Joins one end of all twelve stator coils into a motor's star point.

- Datum: the plastic floor it lies on, and the shaft axis.
- The floor and an insulating film above cover 37.25 to 50 mm radius. The film starts 1 mm above the floor, with a phase ring on it.
- From ring edge to film edge, at least 2.7 mm inside and 5 mm outside must stay covered, except at connections.
- Coil ends: two 0.8 mm wires side by side, rising at 55.9 mm radius to 5.5 mm height. Each stands 5.5 mm to the clockwise side of a tooth's centre line, seen from above the floor; teeth are spaced 30°. The phase connections stand 5.5 mm to the other side and need 5 mm of air.
- The joints are brazed, clear of the floor.
- Each coil carries 3.6 A rms lastingly, 10.5 A for seconds.
- Winding space up to 150 °C; 3,000 a year.

Twelve joints at equal spacing suit one flat copper stamping with its tabs bent up, rather than twelve wires crimped by hand. Copper strip 1 mm thick fills the height under the film.

The ring runs from 40 to 45 mm radius, which leaves 2.75 mm of film inside it and 5 mm outside. Twelve tabs, 4 mm wide, reach past the floor's edge and turn up at 54.5 mm radius with a 1 mm inner bend. Each riser stands 6 mm high, its outer face at 55.5 mm, exactly where the 0.8 mm wires rise. The doubled wire is 1.6 mm wide, so the 4 mm riser gives the brazing tongs some tolerance. The joint lies more than 5 mm beyond the floor's edge.

On each tooth, 11 mm between centres less a 4 mm width leaves 7 mm of air to a phase riser of equal width. A tab's 4 mm² carries 10.5 A at 2.6 A/mm², so heating is slight.

The model, in FreeCAD:

```python
"""Star ring."""

import math
import FreeCAD as App
import Part
from FreeCAD import Vector

TEETH = 12
SLOT_ANGLE = 360 / TEETH
TOOTH_ANGLES = [SLOT_ANGLE * (k + 0.5) for k in range(TEETH)]
RING_INNER, RING_OUTER, RING_THICK = 40, 45, 1
RISER_AT, RISER_ASIDE, RISER_WIDTH, RISER_HEIGHT, RISER_BEND = 54.5, 5.5, 4, 6, 1  # along and across a tooth; 7 of air to the phase riser on the same tooth

ORIGIN, UP = Vector(0, 0, 0), Vector(0, 0, 1)
TAB_LOW, TAB_HIGH = -RISER_ASIDE - RISER_WIDTH / 2, -RISER_ASIDE + RISER_WIDTH / 2


def root_fillet(y, side):
    """The ends and middle of the fillet from the ring to the tab's flank at y, which faces side."""
    centre_y = y + side * RING_THICK
    centre = Vector(math.sqrt((RING_OUTER + RING_THICK) ** 2 - centre_y ** 2), centre_y, 0)
    on_ring = centre * (RING_OUTER / (RING_OUTER + RING_THICK))
    on_tab = Vector(centre.x, y, 0)
    towards_corner = (on_ring - centre) + (on_tab - centre)
    middle = centre + towards_corner * (RING_THICK / towards_corner.Length)
    return on_ring, middle, on_tab


def ring_outline(reach):
    """A ring with its tabs lying flat, as far as reach."""
    low_ring, low_middle, low_tab = root_fillet(TAB_LOW, -1)
    high_ring, high_middle, high_tab = root_fillet(TAB_HIGH, 1)
    low_end, high_end = Vector(reach, TAB_LOW, 0), Vector(reach, TAB_HIGH, 0)

    # one tab and the rim up to the next tab
    tooth = [
        Part.Arc(low_ring, low_middle, low_tab).toShape(),
        Part.LineSegment(low_tab, low_end).toShape(),
        Part.LineSegment(low_end, high_end).toShape(),
        Part.LineSegment(high_end, high_tab).toShape(),
        Part.Arc(high_tab, high_middle, high_ring).toShape(),
        Part.ArcOfCircle(
            Part.Circle(ORIGIN, UP, RING_OUTER),
            math.atan2(high_ring.y, high_ring.x),
            math.atan2(low_ring.y, low_ring.x) + math.radians(SLOT_ANGLE),
        ).toShape(),
    ]
    outer = Part.Wire([edge.rotated(ORIGIN, UP, angle) for angle in TOOTH_ANGLES for edge in tooth])
    inner = Part.Wire([Part.Circle(ORIGIN, UP, RING_INNER).toShape()])
    return Part.Face([outer, inner])


start, outer = RISER_AT - RISER_BEND, RISER_AT + RING_THICK


def riser_point(x, z):
    return Vector(x, TAB_LOW, z)


# both bends share a centre
bend_z = RISER_BEND + RING_THICK
diagonal = math.sqrt(0.5)
outer_middle = riser_point(start + bend_z * diagonal, bend_z - bend_z * diagonal)
inner_middle = riser_point(start + RISER_BEND * diagonal, bend_z - RISER_BEND * diagonal)
profile = Part.Wire([
    Part.LineSegment(riser_point(start - 1, 0), riser_point(start, 0)).toShape(),
    Part.Arc(riser_point(start, 0), outer_middle, riser_point(outer, bend_z)).toShape(),
    Part.LineSegment(riser_point(outer, bend_z), riser_point(outer, RISER_HEIGHT)).toShape(),
    Part.LineSegment(riser_point(outer, RISER_HEIGHT), riser_point(RISER_AT, RISER_HEIGHT)).toShape(),
    Part.LineSegment(riser_point(RISER_AT, RISER_HEIGHT), riser_point(RISER_AT, bend_z)).toShape(),
    Part.Arc(riser_point(RISER_AT, bend_z), inner_middle, riser_point(start, RING_THICK)).toShape(),
    Part.LineSegment(riser_point(start, RING_THICK), riser_point(start - 1, RING_THICK)).toShape(),
    Part.LineSegment(riser_point(start - 1, RING_THICK), riser_point(start - 1, 0)).toShape(),
])
riser = Part.Face(profile).extrude(Vector(0, RISER_WIDTH, 0))

ring = ring_outline(start - 1).extrude(Vector(0, 0, RING_THICK))
ring = ring.multiFuse([riser.rotated(ORIGIN, UP, angle) for angle in TOOTH_ANGLES])

result = ring.removeSplitter()
Part.show(result)
```
